Behind the handle of a car's charging connector, a rubber seal has to be pressed onto the tail and round the 13.5 mm cable to keep out water jets (IP65), and this part does the pressing; 20,000 are needed a year. The tail's face, 50 mm across, is the datum and falls away at 0.6° to both sides of its middle line; on it lies the seal's disc, 46.4 mm across and 2.15 mm thick, which needs a squeeze of a quarter at that line, and from it a sleeve 18 mm across reaches out to 8 mm, whose 2.65 mm wall must lose nearly a fifth and needs room to bulge. Two blind 2.3 mm holes, 9.5 mm deep, lie in the tail, one on each slope, 18.5 mm to each side of the cable, whose pull is held inside the handle; the connector is dragged about and dropped 1.5 m onto concrete, at −30 to +50 °C.

The cover must squeeze the rubber by a set amount, however hard its screws are turned. Its rim therefore stops on the tail, and a recess 1.6 mm deep takes the 2.15 mm disc. A flat rim would touch only the tail's middle line and rock on it: a screw driven home first would tip the cover by 0.6° and leave the disc's far edge squeezed by only 0.06 mm, or 3%. So the rim and the recess's floor fall away at 0.6° toward both screws, as the tail does, and the disc loses 0.55 mm, a quarter, wherever the cover presses it. A socket of about 17.9 mm leaves the sleeve 2.2 mm round the cable. It runs on to 11.5 mm, which gives the rubber its room, and a short funnel leads the sleeve in.

I mould it in PC-ABS, which is tough enough for drops in the cold. Outside it narrows from 49.6 to 38 mm over 14 mm, with a 2 mm radius at the end, so it has no square shoulder to catch when dragged. The 14.2 mm hole where the cable leaves has a 2 mm radius round its outer edge too, because a dragged cable bends over it and would chafe on a square one.

Solid plastic between socket and skin would sink as it cools, so I hollow it there and leave a 2.5 mm floor. Bosses cross the hollow to press the disc round the screws. The heads of two 2.9 × 13 mm tapping screws sit in 6 mm pockets below the surface, and their threads reach about 8 mm into the tail.

The part in build123d (millimetres):

```python
"""Tail cover."""

from math import radians, tan
from build123d import *

DRAFT = 1
CABLE_D = 13.5
CLEAR_D = 3.4
TAIL_R = 25
TAIL_END_R = 19
TAIL_L = 14
TAIL_WALL = 2.5
TAIL_FALL = 0.6  # degrees, from the middle line of the tail's face toward both screws
TAIL_SEAT = 4.5
TAIL_SCREWS = [(0, -18.5), (0, 18.5)]
SEAL_R = 23.2
SEAL_T = 1.6
SLEEVE_D = 18
BASE = (Align.CENTER, Align.CENTER, Align.MIN)
CUT = Mode.SUBTRACT
CENTRE = [(0, 0)]


def rounds(places, d, z0, z1, taper=0, mode=Mode.ADD, frame=Pos()):
    """Posts or holes, d across at z0, that narrow toward z1."""
    length = abs(z1 - z0)
    with Locations([frame * Pos(x, y, z0) * Rot(180 * (z1 < z0), 0, 0) for x, y in places]):
        if taper:
            Cone(d / 2, d / 2 - length * tan(radians(taper)), length, align=BASE, mode=mode)
        else:
            Cylinder(d / 2, length, align=BASE, mode=mode)


def turned(*profile, mode=Mode.ADD):
    """A profile of (radius, z) revolved about Z."""
    with BuildSketch(Plane.XZ) as half:
        Polygon(*profile, align=None)
    revolve(half.sketch, Axis.Z, mode=mode)


def under_tail(d, z):
    """A disc d across whose top falls away as the tail's face does, from z on the middle line."""
    with BuildPart() as part:
        rounds(CENTRE, d, -1, z + 1)
        for s in (-1, 1):
            split(bisect_by=Plane(Pos(0, 0, z) * Rot(TAIL_FALL * s, 0, 0)), keep=Keep.BOTTOM)
    return part.part


floor = TAIL_L - TAIL_WALL
low = 0.3  # the tail's face falls by 0.26 at the rim: what the slopes trim starts this much lower
with BuildPart() as part:
    turned((0, -low), (TAIL_R - 0.2, -low), (TAIL_R - 0.4, SEAL_T + 1), (TAIL_END_R, TAIL_L), (0, TAIL_L))
    fillet(part.edges().sort_by(Axis.Z)[-1], 2)
    add(under_tail(2 * TAIL_R, 0), mode=CUT)  # the rim follows the tail, so that it can't rock
    with BuildPart(mode=CUT) as room:
        turned((SLEEVE_D / 2 + 1.8, SEAL_T - low), (SEAL_R - 2, SEAL_T - low), (TAIL_END_R - 1.5, floor), (SLEEVE_D / 2 + 2, floor))
        fillet(room.edges().group_by(Axis.Z)[-1], TAIL_WALL / 2)
        rounds(TAIL_SCREWS, 9.6, SEAL_T - low, floor + 1, -DRAFT, CUT)
        fillet(room.edges(Select.NEW).filter_by_position(Axis.Z, SEAL_T + 1, floor + 1), TAIL_WALL / 4)
    add(under_tail(2 * SEAL_R + 0.5, SEAL_T), mode=CUT)  # the disc's recess
    rounds(CENTRE, SLEEVE_D, SEAL_T, floor, DRAFT, CUT)
    rounds(CENTRE, SLEEVE_D + 1, SEAL_T - low, SEAL_T + 1.2, 25, CUT)  # lead-in
    rounds(CENTRE, CABLE_D + 0.7, floor, TAIL_L, mode=CUT)
    fillet(part.edges().group_by(Axis.Z)[-1].sort_by(SortBy.LENGTH)[0], 2)  # a dragged cable bends over this edge
    rounds(TAIL_SCREWS, 6, TAIL_SEAT, TAIL_L, -DRAFT, CUT)
    rounds(TAIL_SCREWS, CLEAR_D, 0, TAIL_SEAT, mode=CUT)

result = part.part
```
